The last bending link of a robot's wrist swings 120° each way and carries the tool's drive. Sizes are from the bend axis forward, and from the wrist's middle plane sideways.
- It straddles a fixed barrel, 82 mm across, from 33 mm left to 35.5 mm right.
- Right: a reducer flange of 115 mm seats at 46 mm; body 90 mm, twelve M4 on a 102 mm circle.
- Left: a 45 x 68 x 12 bearing on the bend axis, just inside a cover face at 51 mm. Gears run beyond that face, under a cover with six M4 screws.
- Those gears need an 8 mm pin 42 mm forward, and a 36 mm bearing cartridge 84 mm forward that can be clamped. Its 45 mm head is shimmed from a face 33 mm left.
- A mitre pair meets on the middle line, 84 mm forward, in grease.
- Front: a reducer flange of 84 mm seats at 142.5 mm; body 64 mm, 28.5 mm deep, twelve M3 on a 74 mm circle.
- Peaks: 137 N m bending, 34 N m at the tool.
- 300 a year, light.

Both reducers, the bearing and the gear line must keep their places to each other, so one casting holds them and is bored from three sides. A356 keeps the wrist light, and two sand cores form the rooms.

The shape is a fork. Its inner faces stay as cast, 3 mm clear of the barrel on each side, which saves machining where no tool reaches well. The left cheek is 15 mm thick and takes the bearing against a shoulder; the cover holds it from outside. The right ring is 7.5 mm thick at the parting plane and thins with its draft to 6.3 mm at the edges, and its M4 threads run right through. Each of these screws carries only 137 / (12 x 0.051) = 224 N.

A round bridge, 60 mm across, joins both sides and holds the cartridge and the mitre pair. A356 can tear in a sharp inside corner as it cools, so the corners where fork, bridge and nose meet each other get 3 mm radii. The program draws the bridge as one turned shape with its radii at the fork's sides. They run out on short cones, which meet the drafted faces at a blunt 154°. Round the front of the bridge the fork's right side stands out 4 mm to hold that radius; 2 mm would be too little. One of the right ring's M4 holes comes out in the radius, so these holes are drilled 1 mm past the inner face. The nose's corners with the bridge and the fork run into narrow wedges and stay sharp in the model. Both halves of the pattern are therefore finished with a 6 mm ball cutter and nothing smaller, which leaves 3 mm in these corners too. The cartridge is clamped by a set screw from the sloping nose. A 10 mm spot face there gives the drill a square start. Two threaded ports let grease in and out.

CAD program (CadQuery, mm):

```python
"""Tilt housing."""

import math
import cadquery as cq


def sideways(side, out=0, z=0):
    """A plane that looks toward the right (1) or the left (-1)."""
    return cq.Plane((side * out, 0, z), (0, 0, -side), (side, 0, 0))


def on_rim(radius, angle, z):
    """A place on a round face about z, looking outward."""
    x, y = math.cos(math.radians(angle)), math.sin(math.radians(angle))
    return cq.Plane((radius * x, radius * y, z), (0, 0, -1), (x, y, 0))


PITCH = {3: 0.5, 4: 0.7, 5: 0.8, 6: 1, 8: 1.25, 10: 1.5, 12: 1.75, 16: 2}
BLEND = 3  # the inside corners of a casting
SLIP = 0.04  # a pilot is this much under its bore
SNUG = 0.012  # a bearing's seat, k5 or N6; half of it on 10 mm and under
GREASE_PLUG = (6, 6)
# A hollow strain wave unit: its flange seats on z = 0 and its output looks up.
# flange: diameter, thickness, bolt circle; output and input: diameter, face, bolt circle
WAVE_25 = dict(flange=(115, 9, 102), body=90, output=(76, 21, 57))
WAVE_17 = dict(flange=(84, 7, 74), body=64, depth=28.5, input=(32, -35.5, 25.5))
BEARINGS = {"6909": (45, 68, 12)}
SMALL_MITRE = dict(module=1, teeth=24, face=4.5, back=19, hub=16, bore=8, seat=12, eye=8, screw=(3, 16.5))
BARREL_LEFT = 33
BEND_OUTPUT = 34
BEND_SEAT = BEND_OUTPUT + WAVE_25["output"][1]
BEND_RING = BEND_SEAT - WAVE_25["flange"][1]
SIDE_GEAR, IDLER = dict(module=1, teeth=36), dict(module=1, teeth=48)
IDLER_Z = SIDE_GEAR["module"] * (SIDE_GEAR["teeth"] + IDLER["teeth"]) / 2
UPPER_Z = 2 * IDLER_Z  # the axis of the cartridge and its shaft
CHEEK_X, CHEEK_RADII = (36, 51), (44, 36)
CHEEK_BEARING_Z = CHEEK_X[1] - BEARINGS["6909"][2] - 0.2  # its outer ring lies between a shoulder and the side cover; a sleeve in the fixed barrel slides in its bore
RING_INNER, BRIDGE_RADIUS, NOSE_START = 38.5, 30, 72  # the fork is left as cast inside, 3 clear of the barrel on each side
FLANGE_INPUT = UPPER_Z + SMALL_MITRE["back"] + 4
FLANGE_SEAT = FLANGE_INPUT - WAVE_17["input"][1]
UPPER_ROOM = (38, UPPER_Z - 16)  # diameter less 6, floor; the room is cast 44 wide
CARTRIDGE_D = 36
CARTRIDGE_RECESS = 46
CARTRIDGE_SCREW, CARTRIDGE_SCREW_X = (5, 10), -28  # the cartridge goes in after the front mitre gear, on the shims that give the right backlash, and a set screw clamps it
CLAMP_SPOT = dict(at=cq.Plane((CARTRIDGE_SCREW_X, 0, UPPER_Z), (1, 0, 0), (0, -1, 0)), d=10, mouth=WAVE_17["flange"][0] / 2, floor=BRIDGE_RADIUS - 1, lead=0)  # a spot face in the slope of the nose, where the drill starts
TILT_CLAMP = dict(places=cq.Workplane(CLAMP_SPOT["at"]).workplane(offset=CLAMP_SPOT["floor"]), d=CARTRIDGE_SCREW[0], depth=CLAMP_SPOT["floor"] - CARTRIDGE_D / 2 + 0.5, kind="tapped through")
TILT_PLUGS = [
    dict(places=cq.Workplane(on_rim(WAVE_17["flange"][0] / 2, a, UPPER_Z + 8)), d=GREASE_PLUG[0], depth=(WAVE_17["flange"][0] - UPPER_ROOM[0] - 5) / 2, kind="tapped through")
    for a in (90, 270)
]
BEND_ZERO = cq.Vector(0, 1, -1).normalized()
# Each axis has a gauge hole in both its links; the two stand in line at its zero
TILT_MARKS = [
    cq.Plane(cq.Vector(-CHEEK_X[0] - 7, 0, 0) + BEND_ZERO * CHEEK_RADII[0], (1, 0, 0), BEND_ZERO),
    on_rim(WAVE_17["flange"][0] / 2, 90, FLANGE_SEAT - 16),
]
RING_TAPS = dict(places=cq.Workplane(sideways(1, BEND_RING)).polarArray(WAVE_25["flange"][2] / 2, 0, 360, 12), d=4, depth=BEND_RING - RING_INNER + 1, kind="tapped through")  # one comes out in the bridge's radius
NOSE_TAPS = dict(places=cq.Workplane("XY", origin=(0, 0, FLANGE_SEAT)).polarArray(WAVE_17["flange"][2] / 2, 0, 360, 12), d=3, depth=7, kind="tapped")
SIDE_SCREWS = [(-39, 0), (UPPER_Z + 31, 0), (4, -39), (4, 39), (UPPER_Z - 4, -31.5), (UPPER_Z - 4, 31.5)]
CHEEK_TAPS = dict(places=cq.Workplane(sideways(-1, CHEEK_X[1])).pushPoints(SIDE_SCREWS), d=4, depth=9, kind="tapped")
IDLER_HOLE = dict(places=cq.Workplane(sideways(-1, CHEEK_X[1], IDLER_Z)), d=8, depth=CHEEK_X[1] - CHEEK_X[0] + 1, kind="reamed")
TILT_SEATS = {
    "bend reducer seat": dict(at=sideways(1), d=WAVE_25["body"] + SLIP, mouth=BEND_RING, floor=RING_INNER - 1),
    "cheek bearing seat": dict(at=sideways(-1), d=BEARINGS["6909"][1] - SNUG, mouth=CHEEK_X[1], floor=CHEEK_BEARING_Z),
    "cheek bearing shoulder": dict(at=sideways(-1), d=BEARINGS["6909"][1] - 3.5, mouth=CHEEK_BEARING_Z, floor=CHEEK_X[0] - 1, lead=0),
    "cartridge recess": dict(at=sideways(-1, z=UPPER_Z), d=CARTRIDGE_RECESS, mouth=CHEEK_X[1], floor=BARREL_LEFT, lead=0),
    "cartridge seat": dict(at=sideways(-1, z=UPPER_Z), d=CARTRIDGE_D, mouth=BARREL_LEFT, floor=8),
    "flange reducer seat": dict(at=cq.Plane.XY(), d=WAVE_17["body"] + SLIP, mouth=FLANGE_SEAT, floor=FLANGE_SEAT - WAVE_17["depth"] - 1),
}


def turned(points, at=cq.Plane.XY()):
    """A half section of (radius, z) corners, revolved about z of a plane."""
    section = cq.Workplane(cq.Plane(at.origin, at.xDir, at.yDir * -1))
    return section.polyline(points).close().revolve(360, (0, 0), (0, 1))


def barrel(at, d, z0, z1):
    return cq.Workplane(at).workplane(offset=z0).circle(d / 2).extrude(z1 - z0)


def bore(at, d, mouth, floor, lead=0.5):
    """A bore that is machined in a casting, along z of a place. One with a lead-in is a fit."""
    mouth_corners = [(d / 2, mouth - lead), (d / 2 + lead, mouth)] if lead else [(d / 2, mouth)]
    return turned([(0, floor), (d / 2, floor), *mouth_corners, (0, mouth)], at)


def drill(places, d, depth, kind="through"):
    """A pattern of holes. Each place is a mouth, with z pointing out of the metal."""
    holes = places.circle(d / 2).extrude(-depth)
    if kind == "tapped":
        holes = holes.union(places.circle((d - PITCH[d]) / 2).extrude(-(depth + 2.5 * PITCH[d])))
    return holes


def lozenge(at, r0, r1, length):
    """Two circles on the x axis and the tangents between them."""
    sine = (r0 - r1) / length
    cosine = math.sqrt(1 - sine**2)
    (ax, ay), (bx, by) = ((x + r * sine, r * cosine) for x, r in ((0, r0), (length, r1)))
    return (
        cq.Workplane(at)
        .moveTo(ax, -ay)
        .lineTo(bx, -by)
        .threePointArc((length + r1, 0), (bx, by))
        .lineTo(ax, ay)
        .threePointArc((-r0, 0), (ax, -ay))
        .close()
    )


def tilt_casting():
    cheek = lozenge(sideways(-1, CHEEK_X[0] - 1), *CHEEK_RADII, UPPER_Z).extrude(CHEEK_X[1] - CHEEK_X[0] + 1)
    ring = lozenge(sideways(-1, 1 - RING_INNER), WAVE_25["flange"][0] / 2, BRIDGE_RADIUS + BLEND + 1, UPPER_Z).extrude(RING_INNER - 1 - BEND_RING)
    gap = [(-CHEEK_X[0], 0), (-CHEEK_X[0] - 1.3, 60), (RING_INNER + 1.3, 60), (RING_INNER, 0)]  # drafted both ways
    gap += [(x, -y) for x, y in gap[2:0:-1]]
    fork = cheek.union(ring).cut(cq.Workplane("XY").polyline(gap).close().extrude(2 * UPPER_Z, both=True))

    # the bridge is turned in one with its radii; they run out on blunt cones, whose rims lie inside the fork's drafted sides
    rim, left, right = BRIDGE_RADIUS + BLEND + 0.7, CHEEK_X[0], -RING_INNER
    bridge = turned(
        [(0, right - 2), (rim, right - 2), (rim, right - 0.9), (BRIDGE_RADIUS, right + 0.9), (BRIDGE_RADIUS, left - 0.9), (rim, left + 0.9), (rim, left + 2), (0, left + 2)],
        sideways(-1, z=UPPER_Z),
    )
    bridge = bridge.edges(cq.selectors.RadiusNthSelector(0)).fillet(BLEND)

    nose = WAVE_17["flange"][0] / 2  # its corners with the bridge and the fork get their radius from the pattern's 6 mm ball cutter
    nose_body = turned([(0, NOSE_START - 14), (nose - 20, NOSE_START - 12), (nose, NOSE_START + 2), (nose, FLANGE_SEAT), (0, FLANGE_SEAT)])

    return (
        fork.union(bridge)
        .union(nose_body)
        .cut(barrel(sideways(1), WAVE_25["body"] - 5, RING_INNER - 2, BEND_SEAT))
        .cut(barrel(sideways(-1), BEARINGS["6909"][1] - 8, 0, BEND_SEAT + 5))
        .cut(barrel(sideways(-1, z=UPPER_Z), CARTRIDGE_D - 5, 0, BEND_SEAT + 5))
        .cut(barrel(cq.Plane.XY(), WAVE_17["body"] - 5, FLANGE_SEAT - WAVE_17["depth"] + 1, FLANGE_SEAT + 10))
        .cut(barrel(cq.Plane.XY(), UPPER_ROOM[0] + 6, UPPER_ROOM[1], FLANGE_SEAT))
    )


housing = tilt_casting()
for seat in [*TILT_SEATS.values(), CLAMP_SPOT]:
    housing = housing.cut(bore(**seat))
for holes in [RING_TAPS, NOSE_TAPS, CHEEK_TAPS, IDLER_HOLE, TILT_CLAMP, *TILT_PLUGS]:
    housing = housing.cut(drill(**holes))
for mark in TILT_MARKS:
    housing = housing.cut(turned([(0, 0), (0, -4 - 0.3 * 3), (3 / 2, -4), (3 / 2, 0)], mark))

result = housing
```
